Six circuit boards stand on one carrier inside a pool robot's tubular housing. Datum: the tube's axis, and the inner face of the fixed end cap.
- Cap: four M4 threads, 61 mm either side of the axis, 15 and 39 mm below it. Cables enter through a central 94 mm opening.
- A support ring's face is 316 mm from the cap. Its M4 threads are 40 mm either side, 10 and 25 mm above the axis.
- Boards (width x length, middle from the cap). Above: 102 x 102 at 110, 100 x 64 at 205, 70 x 48 at 272. Below: 120 x 80 at 98, 80 x 56 at 180, 100 x 68 at 256. M3 stand-offs with 4.2 mm shanks, 4 mm in from the edges.
- Room: radius 87 mm for the first 26 mm, then 94.
- With the tube off, only the cap holds it. Carrier, boards and ring weigh about 11 N, centred 194 mm from the cap, and a hand presses 50 N on the farthest board's network plug, at 259 mm.
- Dry air; one a year.

Pressing that plug in, on top of the carrier's own weight, makes 50 × 0.259 + 11 × 0.194 = 15.1 N m at the cap, so this is a cantilever first and a shelf second. I cut it from 2 mm 5052-H32 aluminium and bend it to a 2 mm inside radius, which this alloy takes without cracking.

The floor is 144 mm wide with 16 mm lips turned down. Toward the cap the lips deepen to 44 mm, where the moment is greatest, and end in ears that take the four screws. The lower corners then lie 85 mm from the axis, just inside the cap's 87 mm. The ears' bending governs: I estimate 170 MPa against a yield of 193, a thin margin, still to be tested.

A notch 112 mm wide at the cap end lets cables reach both faces. Two tabs turned up at the far end carry the ring. Twenty-four 4.2 mm holes take the stand-offs.

The model, in FreeCAD:

```python
"""Tray. A channel whose flanks carry the open rack into the fixed end cap.
Y runs along the tube, away from the cap, whose inner face is at y = -180. Z runs up from the floor's underside, which lies 4 mm below the tube's axis."""

import math

import FreeCAD as App
import Part
from FreeCAD import Vector

CLEAR = {2.5: 2.7, 3: 3.4, 4: 4.5, 5: 5.5}
HALF_W = 180
TRAY_T = 2
TRAY_R = 2
TRAY_HALF, TRAY_LIP, TRAY_END = 72, 16, 136  # the lips' depth counts from the tray's top
GUSSET_H, GUSSET_Y = 44, (-150, -60)  # toward the cap the lips deepen into gussets: depth, start and end of the slope
EAR_L, EAR_TOP, EAR_SCREW, EAR_HOLES = 19, 6, 61, (13, 37)  # each ends in an ear on the cap: length, depth of its top, screws across and down
TAB, TAB_SCREW, TAB_H, TAB_HOLE_Z = (30, 50), 40, 37, (14, 29)  # two tabs at the far end carry the ring
TRAY_NOTCH, LIP_Y = (56, -130, 122), (-174, 124)  # half the width and the end of the cables' notch, the start of the far one
STANDOFF_D = 4.2
BOARD_EDGE = 4  # from a board's edge to its screws
BOARDS = {  # middle along the tray, width, length, above or below it
    "Mission computer": (-70, 102, 102, 1), "Network switch": (25, 100, 64, 1), "Router": (92, 70, 48, 1),
    "Power board": (-82, 120, 80, -1), "Navigation board": (0, 80, 56, -1), "Acoustic board": (76, 100, 68, -1)}
DOWN = Vector(0, 0, -1)
X = Vector(1, 0, 0)
Y = Vector(0, 1, 0)
Z = Vector(0, 0, 1)


def outline(points):
    """A polygon's face."""
    return Part.Face(Part.makePolygon(points + points[:1]))


def drill(at, along, d, depth):
    return Part.makeCylinder(d / 2, depth, at, along)


def bend_section(at, x, y, leg):
    """A sheet's bend and the leg after it: x runs on from the flat, y rises from the flat's outer face."""
    r = TRAY_R + TRAY_T
    c = math.sqrt(0.5)

    def pt(a, b):
        return at + x * a + y * b

    return Part.Face(Part.Wire([
        Part.Arc(pt(0, 0), pt(r * c, r - r * c), pt(r, r)).toShape(),
        Part.LineSegment(pt(r, r), pt(r, leg)).toShape(),
        Part.LineSegment(pt(r, leg), pt(TRAY_R, leg)).toShape(),
        Part.LineSegment(pt(TRAY_R, leg), pt(TRAY_R, r)).toShape(),
        Part.Arc(pt(TRAY_R, r), pt(TRAY_R * c, r - TRAY_R * c), pt(0, TRAY_T)).toShape(),
        Part.LineSegment(pt(0, TRAY_T), pt(0, 0)).toShape()]))


def board_holes(name):
    y, w, length, side = BOARDS[name]
    return [(sx * (w / 2 - BOARD_EDGE), sy * (length / 2 - BOARD_EDGE)) for sx in (-1, 1) for sy in (-1, 1)]


STANDOFFS = [(x, BOARDS[name][0] + y) for name in BOARDS for x, y in board_holes(name)]


def tray_floor():
    """The tray's floor, up to where its bends begin. A third number rounds that corner."""
    r, (notch, near, far), (tab_in, tab_out) = TRAY_R + TRAY_T, TRAY_NOTCH, TAB
    half = [(notch, near, 8), (notch, LIP_Y[0]), (TRAY_HALF - r, LIP_Y[0]), (TRAY_HALF - r, LIP_Y[1]), (tab_out, LIP_Y[1]), (tab_out, TRAY_END - r), (tab_in, TRAY_END - r), (tab_in, far, 4)]
    points = half + [(-p[0], *p[1:]) for p in half[::-1]]
    floor = outline([Vector(p[0], p[1], 0) for p in points]).extrude(Z * TRAY_T)
    for p in points:
        if len(p) > 2:
            middle = Vector(p[0], p[1], TRAY_T / 2)
            floor = floor.makeFillet(p[2], [e for e in floor.Edges if e.CenterOfMass.distanceToPoint(middle) < 0.01])
    return floor


EAR_BEND = TRAY_R + TRAY_T - HALF_W
GUSSET = [(EAR_BEND, EAR_TOP), (GUSSET_Y[1], EAR_TOP), (GUSSET_Y[1], TRAY_LIP), (GUSSET_Y[0], GUSSET_H), (EAR_BEND, GUSSET_H)]  # along the tray, depth

r, (tab_in, tab_out) = TRAY_R + TRAY_T, TAB
sheets = []
holes = []
for s in (-1, 1):
    lip = bend_section(Vector(s * (TRAY_HALF - r), LIP_Y[0], TRAY_T), X * s, DOWN, TRAY_LIP)
    sheets.append(lip.extrude(Y * (LIP_Y[1] - LIP_Y[0])))
    gusset = outline([Vector(s * TRAY_HALF, y, TRAY_T - depth) for y, depth in GUSSET])
    sheets.append(gusset.extrude(X * (-s * TRAY_T)))
    ear = bend_section(Vector(s * TRAY_HALF, EAR_BEND, TRAY_T - GUSSET_H), Y * -1, X * -s, EAR_L)
    sheets.append(ear.extrude(Z * (GUSSET_H - EAR_TOP)))
    for depth in EAR_HOLES:
        holes.append(drill(Vector(s * EAR_SCREW, -HALF_W, TRAY_T - depth), Y, CLEAR[4], TRAY_T))
    tab = bend_section(Vector(s * tab_in, TRAY_END - r, 0), Y, Z, TAB_H)
    sheets.append(tab.extrude(X * (s * (tab_out - tab_in))))
    for z in TAB_HOLE_Z:
        holes.append(drill(Vector(s * TAB_SCREW, TRAY_END, z), Y * -1, CLEAR[4], TRAY_T))
for x, y in STANDOFFS:
    holes.append(drill(Vector(x, y, TRAY_T), DOWN, STANDOFF_D, TRAY_T))

tray = tray_floor().multiFuse(sheets).removeSplitter()
result = tray.cut(holes).removeSplitter()
Part.show(result)
```
